At the front of a small quadcopter the camera hangs between two side plates, and this is the left one. Take the craft's middle at ground level as datum, x toward the tail and y to the right. The plate stands on the bottom plate at z = 4, over M2 screws at (-38, -13.2) and (-47, -12.7), and carries the top plate at z = 29 with an M2 screw at (-41.5, -12.7). Each screw enters 3 to 4 mm. A soft camera holder, 12.2 mm across and centred at x = -45.7, z = 19.5, bears on its inner face at y = -10.9 and must not turn when the camera is tilted by hand, with about 0.08 N m. Propeller tips sweep past at y = -18.6. It takes the first hit in nose-first landings. Build 300 a year.

The plate has to hold three threads in its edges, key a soft part and take knocks, all within a few millimetres of width. It is milled from 7075-T6 and anodised.

Thickness follows the threads. The rim is 3.5 mm, which leaves 0.7 mm outside the M2 threads at y = -12.7. The rear foot is 4.6 mm, so the screw at y = -13.2 runs down its middle with 1.3 mm each side. Between them the web drops to 2.2 mm to save mass. The outermost face is at y = -15.5, low on the foot, and the rim's face at -14.4 is 4.2 mm inside the propeller tips.

A seven-cornered window takes the camera holder's boss; a round one would resist turning only by friction. The front edge has a 1 mm chamfer. Blind pockets outside and a shallow recess inside remove more metal. Threads are 4.3 mm deep at the top and 4.7 mm below.

The model, in CadQuery:

```python
"""Left nose plate."""

import cadquery as cq

SOLE, PLATE_T, ARM_T, BAY_H = 2, 2, 3.5, 19.5
Z_ARM = SOLE + PLATE_T
Z_MIDDLE = Z_ARM + ARM_T
Z_BAY = Z_MIDDLE + PLATE_T
Z_TOP = Z_BAY + BAY_H
M2 = 2
M2_DRILL = 1.6
TAP_ROOM = 0.7
WINDOW_R = 1
POST_Y = 12.7
NOSE_POST = (-41.5, POST_Y)
CHIN_BOLT, FOOT_BOLT = (-47, 12.7), (-38, 13.2)
NOSE_Y, NOSE_WEB, NOSE_T, NOSE_FOOT_T, NOSE_CHAMFER = 10.9, 2.2, 3.5, 4.6, 1
NOSE_R, NOSE_EDGE, NOSE_FLOOR = 0.9, 0.3, 1.3
NOSE_FRONT = [(-49.2, 30.6, 0), (-56.8, 20.7, 2), (-57, 12, 2), (-52.6, Z_ARM, 0)]
FOOT_X, FOOT_TOP = (-40.3, -35.7), 11.4
NOSE_BACK = [(-45.2, Z_ARM, NOSE_EDGE), (-45.2, 12.2, 2.2), (FOOT_X[0], 12.2, 2.2), (FOOT_X[0], Z_ARM, NOSE_EDGE), (FOOT_X[1], Z_ARM, NOSE_EDGE), (FOOT_X[1], 14.5, 3),
             (-33.6, 19.8, 3), (-31, 22, 3), (-31, Z_TOP, 4), (-46.5, Z_TOP), (-46.5, 30.6, NOSE_EDGE)]
NOSE_FOOT = [(FOOT_X[0], Z_ARM), (FOOT_X[1], Z_ARM), (FOOT_X[1], FOOT_TOP, 1.5), (FOOT_X[0], FOOT_TOP, 1.5)]
NOSE_RIM = [(-39.3, 33, 0), (-39.3, 22.6, 1.5), (-44, 19, 0), (-50.2, 18, 1.4), (-45.2, 11.4, 1.4), (-45.2, 0, 0), (-62, 0, 0), (-62, 33, 0)]  # stays at full thickness
NOSE_SOCKET = [(-52.2, 18.5), (-45.4, 22.2), (-41.5, 22.2), (-40.8, 18.4), (-43.4, 16.2), (-44.6, 14.2), (-47.8, 14.4)]
NOSE_SLIT = [(-51.7, 22.2), (-46.7, 24.9), (-49.4, 24.4)]
NOSE_POCKET = [(-54.1, 14.9), (-54.1, 12.7), (-50.8, 7.4), (-49.7, 7.4), (-49.7, 9.4)]
NOSE_EYE, NOSE_EYE_D, NOSE_EYE_SEAT_D, NOSE_EYE_SEAT = (-35.3, 24.2), 5, 7, 0.6
NOSE_RECESS, NOSE_RECESS_R, NOSE_RECESS_DEPTH = [(-47.8, 26.1), (-53, 19.3), (-53.2, 13), (-50.8, 8.7), (-47.8, 14)], 1.5, 0.4  # on the inner face, behind the rim
NOSE_THREAD, FOOT_THREAD = 4.3, 4.7


def contour(corners, radius=0):
    """A closed outline with rounded corners; a corner's third number is its own radius."""
    points = [c[:2] for c in corners]
    shape = cq.Sketch().polygon(points + points[:1])
    for c in corners:
        r = c[2] if len(c) > 2 else radius
        if r > 0:
            corner = cq.selectors.NearestToPointSelector((c[0], c[1], 0))
            shape = shape.reset().vertices(corner).fillet(r)
    return shape.reset()


def window(plane, core, radius=WINDOW_R):
    """The opening that a circle sweeps inside a core outline."""
    return plane.polyline(core).close().offset2D(radius)


def side_plane(y):
    """Sketches in (x, z) at that y; the normal points to -y."""
    return cq.Workplane("XZ", origin=(0, y, 0))


NOSE_HOLES = [(NOSE_POST, Z_TOP, -1, NOSE_THREAD), (FOOT_BOLT, Z_ARM, 1, FOOT_THREAD), (CHIN_BOLT, Z_ARM, 1, FOOT_THREAD)]  # place, mouth, way, depth

inner = side_plane(-NOSE_Y)
web = side_plane(-NOSE_Y - NOSE_WEB)
floor = side_plane(-NOSE_Y - NOSE_FLOOR)
seat = side_plane(-NOSE_Y - NOSE_WEB + NOSE_EYE_SEAT)

plate = inner.placeSketch(contour(NOSE_FRONT + NOSE_BACK, NOSE_R)).extrude(NOSE_T)
plate = (
    plate.faces("<Y")
    .edges()
    .filter(lambda e: e.Center().x < NOSE_FRONT[0][0] and e.Center().z > Z_ARM + 0.1)
    .chamfer(NOSE_CHAMFER)
)

rim = web.placeSketch(contour(NOSE_RIM)).extrude(NOSE_T)
plate = plate.cut(web.rect(140, 70).extrude(NOSE_T).cut(rim))
plate = plate.union(inner.placeSketch(contour(NOSE_FOOT, NOSE_EDGE)).extrude(NOSE_FOOT_T))

plate = (
    plate.cut(inner.placeSketch(contour(NOSE_SOCKET, NOSE_R)).extrude(NOSE_FOOT_T))
    .cut(inner.pushPoints([NOSE_EYE]).circle(NOSE_EYE_D / 2).extrude(NOSE_FOOT_T))
    .cut(window(floor, NOSE_SLIT, NOSE_R).extrude(NOSE_T))
    .cut(window(floor, NOSE_POCKET).extrude(NOSE_T))
    .cut(seat.pushPoints([NOSE_EYE]).circle(NOSE_EYE_SEAT_D / 2).extrude(NOSE_EYE_SEAT))
    .cut(window(inner, NOSE_RECESS, NOSE_RECESS_R).extrude(NOSE_RECESS_DEPTH))
)

for (x, y), z, way, depth in NOSE_HOLES:
    mouth = cq.Workplane("XY", origin=(x, -y, z))
    plate = plate.cut(mouth.circle(M2 / 2).extrude(way * depth))
    plate = plate.cut(mouth.circle(M2_DRILL / 2).extrude(way * (depth + TAP_ROOM)))

result = plate
```
